Oil samples are drawn from a transformer through a small valve low on its tank. This part is the valve's body. Measure z outward along its axis from the tank's wall.

1. It screws into a steel socket, M20 x 1.5, whose rim ends at z = 20 mm. A recess in the rim, 27 mm wide and 1.6 mm deep, holds a 2 mm flat gasket; the body should land on the rim, which is 32 mm across.
2. A brass spindle, M14 x 1.5, closes it with 5 N·m. Shut, its 90° cone widens from 4 mm at z = 24 to 10 mm at z = 27. A 10 mm stem follows to z = 35, then the thread. Oil leaves by a 4 mm cross hole through the stem at z = 31.
3. A cap, M24 x 1.5, presses a seal of 23 x 29 mm against the body at z = 32 mm.
4. Oil at 45 kPa and up to 100 °C; outdoors.
5. 600 a year.

Three threads and a valve seat share one axis, so this is a turned part. Brass C360 cuts cleanly, which the seat's edge needs, and does not rust.

The seat is the sharp edge of the 8 mm bore at z = 26 mm, where the spindle's cone is also 8 mm wide. Seat and M14 thread are cut in one set-up, so that the cone meets the edge all round. Beyond the seat the bore opens to 12.5 mm. Round the 10 mm stem that leaves 44 mm² for oil, more than the 25 mm² of the cross hole's two mouths.

Hexagon bar, 30 mm across flats, gives the spanner 12 mm of grip between z = 20 and 32 mm. One end face lands on the socket's rim and so limits the gasket's squeeze; the other carries the 29 mm cap seal.

The wall is thinnest, 3.8 mm, behind the M24 thread. Closing the spindle pulls there with about 5/(0.2 × 0.014) = 1,800 N, or 8 MPa on 212 mm².

The model, in build123d:

```python
"""Drain body."""

from math import copysign, radians, tan
from build123d import *

SOCKET_L = 20
DRAIN_THREAD, DRAIN_CAP_THREAD, DRAIN_SPINDLE_THREAD, DRAIN_BORE = 20, 24, 14, 8
DRAIN_START = 6
DRAIN_SEAT = 26
DRAIN_SHOULDER = 32
DRAIN_BODY_END = 48
DRAIN_FLATS = 30
BLEED_Z = 31
FINE = 1.5  # pitch of the fittings' threads
EDGE = 0.5


def outline(points, plane=Plane.XY):
    """A face through (u, v) corners; a third number rounds that corner, or chamfers it if negative."""
    with BuildSketch() as sketch:
        turn = sum(a[0] * b[1] - b[0] * a[1] for a, b in zip(points, [*points[1:], points[0]]))
        Polygon(*[p[:2] for p in (points if turn > 0 else points[::-1])], align=None)
        for u, v, size in (p for p in points if len(p) == 3):
            (fillet if size > 0 else chamfer)(sketch.vertices().sort_by_distance((u, v, 0))[0], abs(size))
    return plane * sketch.sketch.face()


def half_section(points):
    """The (r, z) section of a round piece."""
    return outline(points, Plane.XZ)


def male_thread(size, pitch, tip, shoulder, relief_w=None):
    """From the chamfered tip to the DIN 76 relief at the shoulder, which is two pitches wide unless given."""
    r, depth, way = size / 2, 0.8 * pitch, copysign(1, shoulder - tip)
    relief = shoulder - way * (relief_w or 2 * pitch)
    return [(r - depth, tip), (r, tip + way * depth), (r, relief), (r - depth, relief), (r - depth, shoulder)]


def hex_corners(flats, low, high):
    """What turns the corners of a hexagon off at 30 degrees."""
    face, corner = 0.49 * flats, 0.6 * flats
    rise = (corner - face) * tan(radians(30))
    return [(face, low), (corner, low + rise), (corner, high - rise), (face, high)]


def hexagon(flats, z=0):
    with BuildSketch(Plane.XY.offset(z)) as sketch:
        RegularPolygon(flats / 2, 6, major_radius=False)
    return sketch.sketch


def hex_piece(flats, section):
    """Turned from hexagon bar."""
    with BuildPart() as part:
        revolve(half_section(section), Axis.Z)
        extrude(hexagon(flats), max(abs(p[1]) for p in section) + 1, both=True, mode=Mode.INTERSECT)
    return part.part


thread, core, bore = DRAIN_SPINDLE_THREAD / 2, (DRAIN_SPINDLE_THREAD - FINE) / 2, DRAIN_BORE / 2

result = hex_piece(DRAIN_FLATS, [
    *male_thread(DRAIN_THREAD, FINE, DRAIN_START, SOCKET_L), *hex_corners(DRAIN_FLATS, SOCKET_L, DRAIN_SHOULDER),
    *male_thread(DRAIN_CAP_THREAD, FINE, DRAIN_BODY_END, DRAIN_SHOULDER)[::-1],
    (thread, DRAIN_BODY_END, -EDGE), (thread, BLEED_Z), (core, BLEED_Z), (core, DRAIN_SEAT), (bore, DRAIN_SEAT), (bore, DRAIN_START, -EDGE)])
```
